Position switches outside a plastic tower are tripped by a magnet that turns with the actuator's shaft inside. Design the carrier for that magnet.

- Shaft: 8 mm g7, flat 1 mm deep and 8 mm long up to its tip. Height 0 is where the flat begins.
- Magnet: cylinder of 3 mm diameter and 4 mm length, axis parallel to the shaft at 6.4 mm radius, on the same side as the flat, between heights 6 and 10 mm.
- Tower: inner radius 10.25 mm; its ceiling is at 11.6 mm height or more.
- The magnet must run true, and the carrier must be removable.
- Speed up to 3,000° per second, 5 to 60 °C.
- Two in each set of three actuators, so 6,000 a year.

The carrier must not be magnetic, bears next to no load, and is needed 6,000 times a year: a moulding in PA6-GF30.

It is a round boss of 12 mm with a short arm, 10 mm high. The arm ends at 9.5 mm radius, 0.75 mm inside the tower, which brings the magnet near the wall. The magnet is glued into a 3.2 mm pocket, open at the top.

A D-shaped bore can go on the shaft only one way round, so the magnet always points with the flat. It needs 0.2 mm of play to slide on. An M3 set screw through the arm bears on the flat and draws the boss over to one side, so the bore is moulded 0.1 mm off centre to bring it back true.

The screw sits at 3.2 mm height, below the magnet, with 1.3 mm of plastic between. The arm gives it about 6 mm of thread, which suits a tapped plastic hole.

CAD program (FreeCAD, mm):

```python
"""Magnet lever. The D bore lies off centre by half its play, so that the lever runs true once the set screw has drawn it over."""

import FreeCAD as App
import Part
from FreeCAD import Vector
from math import asin, degrees, radians, sqrt, tan

shaft_d = 8
flat_depth = 1
flat_x = shaft_d / 2 - flat_depth
DRAFT = 0.6
ROTOR_D, ROTOR_H, ROTOR_ARM_W, ROTOR_SCREW, ROTOR_SCREW_Z, ROTOR_PLAY = 12, 10, 6.2, 3, 3.2, 0.2
MAGNET_D, MAGNET_L, MAGNET_R, GLUE_LINE = 3, 4, 6.4, 0.1
X, Y, Z = Vector(1, 0, 0), Vector(0, 1, 0), Vector(0, 0, 1)

hole = ROTOR_SCREW
inset = ROTOR_H * tan(radians(DRAFT))  # how far a drafted wall leans over the full height

# The arm's sides leave the round hub at (corner_x, +-arm_r)
hub_r, arm_r = ROTOR_D / 2, ROTOR_ARM_W / 2
corner_x = sqrt(hub_r**2 - arm_r**2)
corner_angle = degrees(asin(arm_r / hub_r))

hub = Part.makeCone(hub_r, hub_r - inset, ROTOR_H, Vector(0, 0, 0), Z, 360 - 2 * corner_angle)
hub = hub.rotated(Vector(0, 0, 0), Z, corner_angle)

# Between hub and arm, the draft rounds the two inner corners into cones that start from a point
corners = [Vector(corner_x, -arm_r, 0), Vector(corner_x, arm_r, 0)]
neck = Part.Face(Part.makePolygon([Vector(0, 0, 0), *corners, Vector(0, 0, 0)])).extrude(Z * ROTOR_H)
for corner in corners:
    neck = neck.cut(Part.makeCone(0, inset, ROTOR_H, corner, Z))

arm = Part.Face(Part.makePolygon([
    Vector(corner_x, -arm_r, 0),
    Vector(corner_x, arm_r, 0),
    Vector(corner_x, arm_r - inset, ROTOR_H),
    Vector(corner_x, -arm_r + inset, ROTOR_H),
    Vector(corner_x, -arm_r, 0),
])).extrude(X * (MAGNET_R - corner_x))
arm_end = Part.makeCone(arm_r, arm_r - inset, ROTOR_H, Vector(MAGNET_R, 0, 0), Z, 180)
arm_end = arm_end.rotated(Vector(MAGNET_R, 0, 0), Z, -90)

lever = hub.multiFuse([neck, arm, arm_end]).removeSplitter()

# The D bore widens towards the bottom
bore_r = (shaft_d + ROTOR_PLAY) / 2
bore = Part.makeCone(bore_r + inset, bore_r, ROTOR_H, Vector(ROTOR_PLAY / 2, 0, 0), Z)
flat = Part.Face(Part.makePolygon([
    Vector(-ROTOR_D, -ROTOR_D, 0),
    Vector(flat_x + ROTOR_PLAY + inset, -ROTOR_D, 0),
    Vector(flat_x + ROTOR_PLAY, -ROTOR_D, ROTOR_H),
    Vector(-ROTOR_D, -ROTOR_D, ROTOR_H),
    Vector(-ROTOR_D, -ROTOR_D, 0),
])).extrude(Y * (2 * ROTOR_D))
lever = lever.cut(bore.common(flat))

magnet = Part.makeCylinder(MAGNET_D / 2 + GLUE_LINE, MAGNET_L, Vector(MAGNET_R, 0, ROTOR_H - MAGNET_L), Z)
lever = lever.cut(magnet)

screw = Part.makeCylinder(hole / 2, ROTOR_D, Vector(0, 0, ROTOR_SCREW_Z), X)
lever = lever.cut(screw)

result = lever
Part.show(result)
```
